A gauge header sits above the bridge of a machine. Two posts, one near each end, carry it and lead its air tubes down out of sight.

- Stands on the bridge's sheet roof, under the header's floor, 231 mm higher.
- Stands against a flat upright wall, to which it can be welded.
- Roof and floor each have a tube opening, 44 mm wide and 75 mm deep. Its centre is 30 mm from the wall. The post must surround it.
- Up to six tubes of 4 mm and one of 8 mm pass through. A fitter must be able to guide them by hand from the front, through an opening that a screwed cover closes afterward.
- Load: 100 N down.
- 400 a year, half for each end of the header.

The wall already closes one side, so the post only needs three: a channel 60 × 95 mm, laser cut and bent from DC01 and welded along the wall. Its inside, 58 × 91 mm, surrounds the tube openings all round.

With 100 N on more than 350 mm² of steel, load doesn't set the thickness. The cover's screws do. In 2 mm sheet an M4 thread gets nearly three turns, enough for a light cover, and no nuts are needed inside.

The front face has a window 26 × 150 mm for guiding the tubes. The two M4 threads lie above and below it, 93 mm from mid-height and toward the open side.

Window and threads are symmetrical about mid-height. Turned upside down, the same piece serves the other end of the header, so the shop bends a single part. It is powder coated after welding.

The model, in CadQuery:

```python
"""Post. A channel that carries the header and hides its air tubes.

Drawn for the right end: the wall lies at x = 470, the front face at y = 105, and z = 0 is mid-height, 115.5 above the roof.
"""

import cadquery as cq

PANEL = 2
BRIDGE_TOP = 1190
WALL_IN = 470
POST_X, POST_Y, POST_SCREW_X, POST_SCREW_Z = 410, (105, 200), 459, 93
HEADER_Z = (1421, 1588)

POST_H = HEADER_Z[0] - BRIDGE_TOP

window = (
    cq.Workplane("XZ", origin=(POST_X + 27, POST_Y[0], 0))
    .rect(2 * 13, 2 * 75)
    .extrude(-PANEL)
    .edges("|Y")
    .fillet(6)
)

holes = (
    cq.Workplane("XZ", origin=(POST_SCREW_X, POST_Y[0], 0))
    .pushPoints([(0, -POST_SCREW_Z), (0, POST_SCREW_Z)])
    .circle(4 / 2)
    .extrude(-PANEL)
)

post = (
    cq.Workplane("XY", origin=(0, 0, -POST_H / 2))
    .polyline([
        (WALL_IN, POST_Y[1]),
        (POST_X, POST_Y[1]),
        (POST_X, POST_Y[0]),
        (WALL_IN, POST_Y[0]),
        (WALL_IN, POST_Y[0] + PANEL),
        (POST_X + PANEL, POST_Y[0] + PANEL),
        (POST_X + PANEL, POST_Y[1] - PANEL),
        (WALL_IN, POST_Y[1] - PANEL),
    ])
    .close()
    .extrude(POST_H)
    .edges("|Z").edges(">>X[-2]").fillet(PANEL)
    .edges("|Z").edges("<X").fillet(2 * PANEL)
    .cut(window)
    .cut(holes)
)

result = post
```
